The two main bearings of a robot-joint reducer are preloaded against each other when its rotor is screwed together. How hard depends on one distance, which has to be adjusted on every unit; that is this part's job.

It lies on a seat 140.02 across, between a shoulder of 160 with a 0.4 corner radius and the end face of a bearing's inner ring. That face runs from 141 to 155 across. The gap is 2 mm nominal. Nothing turns against the part. It carries the preload, up to 7,840 N of thrust and about 15 kN more when the arm's tilting moment is at its highest, and sits in grease.

We build 3,000 reducers a year and would like to avoid wasting a thick ring's worth of steel on each.

Turning a ring this wide and only 2 mm thick from bar would waste nearly all of the steel. It is therefore cut from C45 sheet by laser, chamfered at the bore on a lathe, tumbled, and ground to the thickness that gives the preload.

The bore is 140.8 and the corner radius runs out at 140.02 + 2 × 0.4 = 140.82, so with square edges the ring would lie flat on the shoulder only when it is centred, with nothing to spare. Nothing centres it: it can slip 0.39 sideways, and a square edge would then climb the radius, which would tilt the ring and upset the preload. Both edges of the bore therefore have a chamfer of 0.5, measured after grinding; that clears the radius wherever the ring lies. The lathe cuts them deeper by what grinding takes off each face. The outside is 154, just inside the 155 of the ring's face, so the ring is backed over almost its full width.

The load is small for that area: 7.8 + 15 = 22.8 kN over the π/4 × (154² − 141.8²) = 2,830 mm² that the chamfers leave is 8.0 MPa, besides the preload. As nothing rubs on it either, it needs no hardening.

CAD program (CadQuery, mm):

```python
"""Main spacer."""

import cadquery as cq

EDGE = 0.5  # chamfer on both edges of the bore, after grinding; clears the shoulder's radius
ROOT = 0.4  # radius at the foot of a turned shoulder
MAIN_BORE = 140
MAIN_SPACER_OD, MAIN_SPACER_T = 154, 2  # ground to suit, which sets the preload


def ring(bore, od, width):
    """Ring that stands on z = 0, its bore chamfered at both ends."""
    return (
        cq.Workplane("XY")
        .circle(od / 2)
        .circle(bore / 2)
        .extrude(width)
        .edges(cq.selectors.RadiusNthSelector(0))
        .chamfer(EDGE)
    )


result = ring(MAIN_BORE + 2 * ROOT, MAIN_SPACER_OD, MAIN_SPACER_T)
```
